Design the piece that pushes one end of a mower's front wheel axle forward to tighten the rubber track. The axle's M8 bolt, with an 18 mm flange and 13 mm hexagon, clamps it against the flat face of the track beam and slides in a 9 mm slot.

From the bolt's axis and the beam's face: an 8 mm thrust plate, 44 mm high and reaching 38 mm out, has its front face 30 mm behind the bolt. An M12 rod pushes it, 24 mm out from the beam and level with the bolt. On the inner side of the beam the body is 48 mm away.

When the machine reverses at full pull, both runs of the track load the axle with 2.56 kN, shared by two of these pieces. Mud packs round them. We need 6,000 a year.

Push and reaction do not lie in one line: the rod is 24 mm out from the beam and the bolt is at its face. A flat strap would bend, so I fold a channel from 3 mm S235. It is 40 mm wide and 35 mm high, and its rear end is welded to the thrust plate over almost the plate's full height.

Inside, the channel is 34 mm wide, so a socket fits over the bolt's 13 mm head. From 22 mm behind the bolt the wings slope down, and they end 7 mm high just in front of it. A round-cornered tongue, 26 mm wide, carries on to 16 mm ahead, so that the bolt's flange has metal all round.

Each yoke takes 1.28 kN, which gives 1,280/(3 × 8) = 53 MPa at the 9 mm hole. Laser cutting and two bends need no special tool. Tumbling takes off the edges before welding and powder coating.

The part in build123d (millimetres):

```python
"""Tension yoke. About the axle bolt; its two wings slope down to a round tongue."""

from build123d import *

CLEAR = {3: 3.4, 4: 4.5, 6: 6.6, 8: 9, 10: 10.5, 12: 13.5}  # clearance holes by thread
LUG_L = 38
TENSION_H = 44
YOKE_T, YOKE_BACK, YOKE_FRONT, YOKE_WING_END = 3, 30, 16, (6, 7)


def profile(*corners):
    """A face through corners (x, y), or (x, y, radius) where they are round."""
    with BuildSketch() as face:
        Polygon(*[corner[:2] for corner in corners], align=None)
        for x, y, *radius in corners:
            if radius:
                fillet(face.vertices().sort_by_distance((x, y, 0))[0], radius[0])
    return face.sketch


def folded(path, t, r):
    """The section of a sheet that lies to the right of path, with bends of inside radius r."""
    points = [Vector(p) for p in path]
    ways = [(b - a).normalized() for a, b in zip(points, points[1:])]
    near, far = [], []
    for point, before, after in zip(points, ways[:1] + ways, ways + ways[-1:]):
        middle = before + after
        across = point + Vector(middle.Y, -middle.X) * (t / (1 + before.dot(after)))
        turn = before.cross(after).Z
        radii = [(), ()] if abs(turn) < 1e-6 else [(r + t,), (r,)] if turn < 0 else [(r,), (r + t,)]
        near.append((point.X, point.Y, *radii[0]))
        far.append((across.X, across.Y, *radii[1]))
    return profile(*near, *far[::-1])


half, (wing_x, wing_h) = TENSION_H / 2 - 2, YOKE_WING_END
with BuildPart() as yoke:
    with BuildSketch(Plane.YZ.offset(-YOKE_BACK)):
        add(folded([(half, LUG_L - 3), (half, 0), (-half, 0), (-half, LUG_L - 3)], YOKE_T, YOKE_T))
    extrude(amount=YOKE_BACK + wing_x)
    with BuildSketch(Plane.XZ):
        Polygon((8 - YOKE_BACK, LUG_L - 3), (wing_x, wing_h), (wing_x, LUG_L - 3), align=None)
    extrude(amount=TENSION_H, both=True, mode=Mode.SUBTRACT)
    with BuildSketch():
        RectangleRounded(2 * YOKE_FRONT, 2 * (half - 2 * YOKE_T - 1), 8)
    extrude(amount=YOKE_T)
    Cylinder(CLEAR[8] / 2, 2 * YOKE_T, mode=Mode.SUBTRACT)

result = yoke.part
```
